The carrier holds a gauge's two limit contacts (380 V) in front of its dial, 10,000 a year. Taken from the dial axis and face (x right, y up), two 6 mm pilots with M4 threads stand at (±15.5, -41.5), a 9 mm dial hole at (0, -42) brings in three leads, 4 mm inserts for terminal screws enter from both sides at x ±8, y -33, 16.6 and 28 mm up, feed strips 1.2 mm wide pass on the left at y -17, 13.2 and 24.6 mm up, a 2 mm axle starts 6.6 mm up on the axis with hubs from 8.9 mm, and a flat bridge lies 35.2 mm up on 2.2 mm tapping screws at (0, -15) and (0, -27). The pointer's tail sweeps below 2.4 mm height to 29 mm radius, a pin on the pointer circles at 9.8 to 12.2 mm radius except in the bottom quarter, and setting a limit presses with 1 N up to 16 mm from the axis.

Insulation, many small seats and 10,000 a year point to one moulding; PBT-GF30 V0 is stiff and flame retardant.

A column 16 mm wide rises in the bottom quarter, which the pointer's pin never enters. Below 6.9 mm it is cut back to 34 mm radius, so the pointer's tail passes beneath. The neck left there is about 4 mm thick: 1 N x 52 mm / (16 x 4² / 6) = 1.2 MPa.

An arm reaches to the axis and ends in an 8.5 mm radius disc, inside the pin's circle, with a blind 2.1 mm seat for the axle.

The foot is 3 mm thick. One pilot hole is 6.1 mm round, the other 0.5 mm longer, so spacing errors do not jam it. A spigot lines the dial's hole, and its rounded rim protects the leads.

Grooves up to 6.2 mm deep core the column from both sides, made by slides that also form the insert holes. Two small forks hold the feed strips level.

The model, in CadQuery:

```python
"""Contact carrier. x and y start from the dial axis; z = 0 lies 31.6 mm (FACE_Z) behind the dial's face."""

import cadquery as cq

PLATE_Z = 15.5
PLATE_T = 1.5
DIAL_T = 0.6
STANDOFF_L = 14
DIAL_Z = PLATE_Z + PLATE_T + STANDOFF_L
FACE_Z = DIAL_Z + DIAL_T
FOOT_Y = -41.5
FEET = [(-15.5, FOOT_Y), (15.5, FOOT_Y)]
PILOT_HOLE = 6.1
POINTER_TAIL = 27.5
WIRE_WAY, WIRE_Y = 8.5, -42  # the spigot under the contact carrier; its bore passes a sleeved tag beside two leads
FOOT_L, FOOT_W, FOOT_T, COLUMN_W, COLUMN_KNEE, COLUMN_END, COLUMN_Z, BRIDGE_Z = 42, 11, 3, 16, -24, -38, 38.5, 66.8
GROOVE_W, GROOVE_PITCH, GROOVE_DEPTH = 3, 5, 6.2
TERMINAL_Y = -33
TERMINAL_Z = (48.2, 59.6)
BRIDGE_SCREWS = [(0, -15), (0, -27)]
BRIDGE_PILOT = (1.8 / 2, 6.8)  # radius and depth
FORK_Y, FORK_W, FORK_H, FORK_FLOOR, FORK_TIP = -17, 3, 3.4, 4.8, 7  # a fork holds each feed strip level
AXLE_Z = 38.2
AXLE_SEAT = 2.1
DISC_D = 17
HUB_Z = 40.5
SPIRAL_Z = (44.8, 56.2)
FEED_W = 1.2

half, nose = COLUMN_W / 2, BRIDGE_SCREWS[0][1] + 5.5
plan = [(-half, COLUMN_END + 0.2), (0, COLUMN_END), (half, COLUMN_END + 0.2), (half, COLUMN_KNEE), (0, nose), (-half, COLUMN_KNEE)]
carrier = (
    cq.Workplane("XY", origin=(0, 0, FACE_Z))
    .polyline(plan)
    .close()
    .extrude(BRIDGE_Z - FACE_Z)
    .edges("|Z and >Y")
    .fillet(2.6)
)
# the pointer's tail passes under the column
carrier = carrier.cut(cq.Workplane("XY").circle(POINTER_TAIL + 6.5).extrude(COLUMN_Z))

side = cq.Workplane("YZ", origin=(-half, 0, 0))
grooves = (
    cq.Workplane("YZ", origin=(-half, 0, 0))
    .pushPoints([(0, z) for z in TERMINAL_Z])
    .slot2D(-2 * (TERMINAL_Y + 4.5), GROOVE_W)
    .pushPoints([(0, z - GROOVE_PITCH) for z in TERMINAL_Z])
    .rect(-2 * FOOT_Y, GROOVE_W)
    .extrude(GROOVE_DEPTH, taper=1)
)
shallow = (
    cq.Workplane("YZ", origin=(-half, 0, 0))
    .center(0, BRIDGE_Z - GROOVE_W)
    .rect(-2 * FOOT_Y, GROOVE_W / 2)
    .extrude(GROOVE_DEPTH - 1.5, taper=1)  # shallower, beside the bridge screws
)
inserts = (
    side.pushPoints([(TERMINAL_Y, z) for z in TERMINAL_Z])
    .circle(4 / 2)  # for M3 inserts
    .extrude(GROOVE_DEPTH)
)
for tool in (grooves, shallow, inserts):
    carrier = carrier.cut(tool).cut(tool.mirror("YZ"))

forks = (
    cq.Workplane("ZY")
    .pushPoints([(z, FORK_Y) for z in SPIRAL_Z])
    .rect(FORK_H, FORK_W)
    .extrude(FORK_TIP, taper=1)
)
feeds = (
    cq.Workplane("ZY", origin=(-FORK_FLOOR, 0, 0))
    .pushPoints([(z, FORK_Y) for z in SPIRAL_Z])
    .rect(FEED_W + 0.1, FORK_W)
    .extrude(FORK_TIP)
)
carrier = carrier.union(forks.cut(feeds))

hub = (
    cq.Workplane("XY", origin=(0, 0, COLUMN_Z))
    .circle(DISC_D / 2)
    .extrude(HUB_Z - COLUMN_Z)
    .moveTo(0, -DISC_D / 2)
    .rect(6, DISC_D)
    .extrude(HUB_Z - COLUMN_Z)
)
# a blind seat for the axle
boss = cq.Workplane("XY", origin=(0, 0, AXLE_Z)).circle(2.5).extrude(1.8 / 2, both=True)
seat = cq.Workplane("XY", origin=(0, 0, AXLE_Z)).circle(AXLE_SEAT / 2).extrude(HUB_Z - AXLE_Z)
carrier = carrier.union(hub).union(boss).cut(seat)

foot = (
    cq.Workplane("XY", origin=(0, 0, FACE_Z))
    .pushPoints([(0, FOOT_Y)])
    .slot2D(FOOT_L, FOOT_W)
    .pushPoints([FEET[0]])
    .circle(PILOT_HOLE / 2)
    .pushPoints([FEET[1]])
    .slot2D(PILOT_HOLE + 0.5, PILOT_HOLE)
    .extrude(FOOT_T)
)
# lines the wires' hole in the dial
spigot = cq.Workplane("XY", origin=(0, WIRE_Y, FACE_Z)).circle(WIRE_WAY / 2).extrude(-2 * DIAL_T)
rim = (0, WIRE_Y, FACE_Z + FOOT_T)
carrier = (
    carrier.union(foot)
    .union(spigot)
    .copyWorkplane(cq.Workplane("XY", origin=rim))
    .hole(WIRE_WAY - 2)
    .edges(cq.selectors.NearestToPointSelector(rim))
    .fillet(0.6)  # the leads bend over this rim
)

pilot_radius, pilot_depth = BRIDGE_PILOT
result = (
    carrier.copyWorkplane(cq.Workplane("XY", origin=(0, 0, BRIDGE_Z)))
    .pushPoints(BRIDGE_SCREWS)
    .hole(2 * pilot_radius, pilot_depth)
)
```
